This is the fixed ring of the crossed roller bearing that carries a robot joint's output. Heights are from the face that takes the flexible gear's flange.

- Rollers: 38, 4 mm in diameter and 3.8 mm long, crossed at 45 degrees on a 50 mm circle at 4.8 mm. Each presses with up to 0.66 kN.
- Inner ring: in one piece, 49 mm outside, so the rollers enter through this part.
- Their way in is shut by a plug at 4.8 mm: 6 mm shank, 6.9 mm head seated at radius 33.3 mm. A 2.5 x 10 mm pin, parallel to the axis at radius 31.25 mm, holds it.
- Lip seal 49 x 58 x 5 mm, outer side at 14.1 mm.
- A cover's 70 mm bore centres the flange end.
- Eight M3 bolts pass through on a 64 mm circle. Two M3 screws enter from the flange, midway between bolts and 90 degrees from the plug.
- An O-ring, 54 x 1.2 mm, seals the flange.
- 3,000 a year, greased inside.

Rolling contact at 0.66 kN calls for bearing steel, 100Cr6, turned from tube. Only the track is hardened, so the drilled and tapped parts stay soft and tough.

The track is a 90 degree V with a 0.9 mm grinding relief at its point. Each flank carries 2.66 mm of a roller, which gives about 2.1 GPa, below the 4 GPa static limit. The 51 mm bore stands 1 mm clear of the inner ring.

A 6 mm radial hole lets the rollers in without splitting the ring. A 7 mm counterbore stops the plug's head, so the plug's depth is fixed by a face and not by feel. The pin's hole is blind and starts in the flange face, where the flange then covers it. The track is ground with the plug in, held by a longer pin that slides in the same hole, since a pin pressed into a blind hole would not come out again to let the rollers in. The plug then goes back on the same seat, so the rollers meet no step.

The outside is ground to 69.994 mm for the cover. The seal's pocket is 58 mm wide and 5 mm deep, and leaves 1.25 mm of wall to the bolt holes.

CAD program (CadQuery, mm):

```python
"""Outer ring. z = 0 is the face that carries the flexspline; the loading hole lies on +x."""

import math
import cadquery as cq

PILOT_PLAY = 0.006  # off the male part, which is ground to match its H6 bore, 0.01 at most
PRESS = 0.01  # on the plug's pin, which the flexible gear's flange shuts in
EDGE = 0.3
LEAD_IN = 0.5
HOLE_EDGE = 0.2
DRILL_POINT = 140
RELIEF_W = 0.9  # grinding reliefs
RELIEF_DEPTH = 0.2
THREAD = 3
THREAD_PITCH = 0.5
TAP_DRILL = THREAD - THREAD_PITCH
BOLT_HOLE = 3.5
HOLE_MOUTH = BOLT_HOLE + 2 * HOLE_EDGE
HOUSING_PCD = 64
HOUSING_BOLTS = 8
KEEPERS = 2  # screws that hold the cover and the flange to this ring until the eight bolts go in
KEEPER_ANGLE = 2.5 * 360 / HOUSING_BOLTS
THREAD_DEPTH = 5
TAP_DRILL_DEPTH = 7
OUTPUT_SEAL_D = 58  # H8, for a lip seal 49 x 58 x 5
OUTPUT_SEAL_W = 5
BIG_ORING = 54  # bore
BIG_CORD = 1.2
BIG_GROOVE_W = 1.6
BIG_GROOVE_DEPTH = 0.9
HOUSING_D = 70
OUTER_W = 14.1
OUTER_BORE = 51
POCKET_FILLET = 0.5  # under the output seal
TRACK_PCD = 50
TRACK_Z = 4.8  # from the face at z = 0
ROLLER_D = 4
TRACK_HALF = ROLLER_D / math.sqrt(2)  # from the rollers' circle to the point of each V
PLUG_D = 6
PLUG_SUNK = 0.3
PLUG_HEAD_D = 7
PLUG_HEAD_T = 1.4
PLUG_SEAT_R = HOUSING_D / 2 - PLUG_SUNK - PLUG_HEAD_T  # the head stops here, with the plug's track flush with the ring's
PLUG_ANGLE = KEEPER_ANGLE + 90
PIN_D = 2.5  # ISO 2338
PIN_PCD = 62.5
PIN_DRILL = 2.35
PIN_HOLE_DEPTH = 10.8
PIN_DRILL_DEPTH = 11.5


def chamfered(*corners):
    """An outline of (r, z) points from corners (r, z) or (r, z, chamfer)."""
    points = []
    for before, corner, after in zip(corners[-1:] + corners[:-1], corners, corners[1:] + corners[:1]):
        here = cq.Vector(corner[:2])
        if len(corner) == 2:
            points.append(corner)
        else:
            points += [(here + (cq.Vector(other[:2]) - here).normalized() * corner[2]).toTuple()[:2] for other in (before, after)]
    return points


def track_outline(land_r, z):
    """The V track from a ring's land to its relief and back, toward +z."""
    out = math.copysign(1, land_r - TRACK_PCD / 2)
    point = TRACK_PCD / 2 + out * TRACK_HALF
    mouth, neck = abs(point - land_r), RELIEF_W / 2
    half = [(land_r, mouth), (point - out * neck, neck), (point + out * RELIEF_DEPTH, neck)]
    return [(r, z - h) for r, h in half] + [(r, z + h) for r, h in half[::-1]]


def blind_hole(d, depth, drill_d, drill_depth):
    """A tapped or reamed hole from z = 0 up, with its chamfer, the drilled length above it and the drill's point."""
    r, core = d / 2, drill_d / 2
    point = core / math.tan(math.radians(DRILL_POINT / 2))
    return (
        cq.Workplane("XZ")
        .polyline([(0, 0), (r + HOLE_EDGE, 0), (r, HOLE_EDGE), (r, depth), (core, depth), (core, drill_depth), (0, drill_depth + point)])
        .close()
        .revolve(360, (0, 0, 0), (0, 1, 0))
    )


def tapped_hole():
    return blind_hole(THREAD, THREAD_DEPTH, TAP_DRILL, TAP_DRILL_DEPTH)


outside, bore, seal_floor = (HOUSING_D - PILOT_PLAY) / 2, OUTER_BORE / 2, OUTER_W - OUTPUT_SEAL_W
ring = (
    cq.Workplane("XZ")
    .polyline(chamfered(
        (bore, 0, EDGE), (outside, 0, LEAD_IN), (outside, OUTER_W, LEAD_IN), (OUTPUT_SEAL_D / 2, OUTER_W, EDGE),
        (OUTPUT_SEAL_D / 2, seal_floor), (bore, seal_floor), *track_outline(bore, TRACK_Z)[::-1]))
    .close()
    .revolve(360, (0, 0, 0), (0, 1, 0))
    .edges("%CIRCLE")
    .filter(lambda e: abs(e.Center().z - seal_floor) < 1e-3 and abs(e.radius() - OUTPUT_SEAL_D / 2) < 1e-3)
    .fillet(POCKET_FILLET)
)

groove_r = (BIG_ORING + BIG_CORD) / 2
ring = ring.cut(
    cq.Workplane("XY")
    .circle(groove_r + BIG_GROOVE_W / 2)
    .circle(groove_r - BIG_GROOVE_W / 2)
    .extrude(BIG_GROOVE_DEPTH)
)

ring = (
    ring.copyWorkplane(cq.Workplane("XY", origin=(0, 0, OUTER_W)))
    .polarArray(HOUSING_PCD / 2, -PLUG_ANGLE, 360, HOUSING_BOLTS)
    .cskHole(BOLT_HOLE, HOLE_MOUTH, 90)
)

keeper_hole = tapped_hole().val()
ring = ring.cut(
    cq.Workplane("XY")
    .polarArray(HOUSING_PCD / 2, KEEPER_ANGLE - PLUG_ANGLE, 360, KEEPERS)
    .eachpoint(lambda loc: keeper_hole.moved(loc))
)

ring = (
    ring.copyWorkplane(cq.Workplane("YZ", origin=(HOUSING_D / 2, 0, TRACK_Z)))  # the seat of the plug's head
    .cskHole(PLUG_HEAD_D, PLUG_HEAD_D + 2 * EDGE, 90, HOUSING_D / 2 - PLUG_SEAT_R)
    .copyWorkplane(cq.Workplane("YZ", origin=(PLUG_SEAT_R, 0, TRACK_Z)))  # the rollers' way in
    .cskHole(PLUG_D, PLUG_D + 2 * EDGE, 90, PLUG_SEAT_R)
)

ring = ring.cut(blind_hole(PIN_D - PRESS, PIN_HOLE_DEPTH, PIN_DRILL, PIN_DRILL_DEPTH).translate((PIN_PCD / 2, 0, 0)))

result = ring
```
